At a boom's end a rod end hangs on a 20 mm pin that crosses the inside of a square tube. The tube is 42 mm wide inside. The rod end's ball is 25 mm wide, with flat faces 24.5 mm across, and must stay in the middle of the tube without being clamped.

Design the piece that fills the gap on each side. Air tubes run through the boom and pass 13 mm above the pin's axis at the nearest; they must not rub. The load hangs on the pin, so only light side forces arise when an operator pulls the gripper across. The boom's end is open to dust and damp air. Two per machine, 600 a year.

Each gap is (42 − 25) / 2 = 8.5 mm. A plain ring 8.2 mm long leaves 0.3 mm a side, so the ball stays central and nothing is squeezed.

The bore is 20.5 mm, loose on the pin, since the ring carries no part of the hanging load. The outside is 25 mm. That covers nearly all of the ball's flat face and keeps the ring's top 12.5 mm above the axis, just under the air tubes.

Strength doesn't matter here, so the ring is drilled and parted from bright free-cutting bar, which gives clean faces at little cost. Its edges are broken by 0.3 mm, and it is zinc plated against the damp.

The model, in build123d:

```python
"""Tip spacer."""

from collections import namedtuple
from build123d import *

Tube = namedtuple("Tube", "w h wall r")
BOOM_TUBE = Tube(50, 50, 4, 5)
EDGE, SMALL_EDGE = 0.5, 0.3  # lead-ins on turned edges
SIDE_PLAY = 0.3
EYE_PIN = 20
TIP_SPACER_D = 25
RodEnd = namedtuple("RodEnd", "bore ball wide eye thick reach shank flats thread_l")
ROD_END = RodEnd(EYE_PIN, 35, 25, 46, 18, 77, 27.5, 30, 33)
UP = (Align.CENTER, Align.CENTER, Align.MIN)


def ring(bore, outside, length, edge=EDGE):
    with BuildPart() as body:
        Cylinder(outside / 2, length, align=UP)
        Hole(bore / 2)
        if edge:
            chamfer(body.edges().filter_by(GeomType.CIRCLE), edge)
    return body.part


TIP_SPACER = (EYE_PIN + 0.5, TIP_SPACER_D, (BOOM_TUBE.w - 2 * BOOM_TUBE.wall - ROD_END.wide) / 2 - SIDE_PLAY)

result = ring(*TIP_SPACER, edge=SMALL_EDGE)
```
